Two square plates in the head of a period-style table are held apart by four identical small uprights, all in plain view. With 300 tables a year that makes 1,200.

- The plates' facing surfaces are 45 mm apart and must end up parallel.
- Each plate has a blind hole for each upright, 10 mm wide and 13 deep, its mouth rounded to 1 mm. The holes lie at x ±50 and y ±41 from the table's axis.
- A loose collar 76 mm across has to pass between two uprights that stand 100 apart, so none may be thicker than 24 mm.
- When somebody leans on the table, one upright takes up to 170 N of pressure or 95 N of pull, together with 110 N sideways between the plates.

Sideways load settles this part. With both ends held, 110 N over half of 45 mm bends it with 2.5 N·m where it enters the plates. A 9.9 mm tenon sees that as 26 MPa, against about 80 at which mahogany breaks.

The tenons are 12 mm long, 1 mm short of the holes' floors, so the shoulders meet the plates and set the 45 mm. Those shoulders are 18 mm across, leaving 82 mm between uprights for the collar.

Between them runs a small baluster. Its thinnest neck, 9 mm, lies 11 mm from the lower shoulder, where the bending has already halved.

The piece is turned on a CNC lathe and parted off, which keeps the length between shoulders equal. The profile has no undercut beads, so one right-hand and one left-hand tool reach all of it.

The model, in OpenSCAD:

```openscad
// Spindle.

$fn = 96;

spindle_h = 45;
tenon_hole = 10;
tenon_l = 12;
glue_gap = 0.1;
tenon_r = (tenon_hole - glue_gap) / 2;
arc_steps = 16;

// [radius, height], with the arc radius third where a curve leads to the point:
// positive bulges outwards, negative hollows inwards
spindle_line = [
    [0, -tenon_l], [tenon_r, -tenon_l], [tenon_r, 0],
    [9, 0], [9, 4.5], [6.5, 9, 6], [6.5, 10], [4.5, 11], [4.5, 12],
    [8.5, 18.5, 7], [8.5, 20], [7.5, 21], [5.5, 37.5, -45], [7, 37.5],
    [7, 38.5], [9, 42, 4.5], [9, spindle_h],
    [tenon_r, spindle_h], [tenon_r, spindle_h + tenon_l - 0.5],
    [tenon_r - 0.5, spindle_h + tenon_l], [0, spindle_h + tenon_l]
];

// Points between a and b on the minor arc of radius r
function arc_points(a, b, r) =
    let (
        chord = b - a,
        half = asin(norm(chord) / 2 / r),
        middle = atan2(chord[1], chord[0]) - 90,
        centre = (a + b) / 2 - r * cos(half) * [cos(middle), sin(middle)]
    )
    [for (i = [1 : arc_steps - 1])
        let (t = middle + half * (2 * i / arc_steps - 1))
        centre + r * [cos(t), sin(t)]];

function xy(p) = [p[0], p[1]];

module outlined(points) {
    polygon([
        for (i = [0 : len(points) - 1])
            let (p = points[i])
            each concat(
                len(p) > 2 ? arc_points(xy(points[i - 1]), xy(p), p[2]) : [],
                [xy(p)]
            )
    ]);
}

rotate_extrude()
    outlined(spindle_line);
```
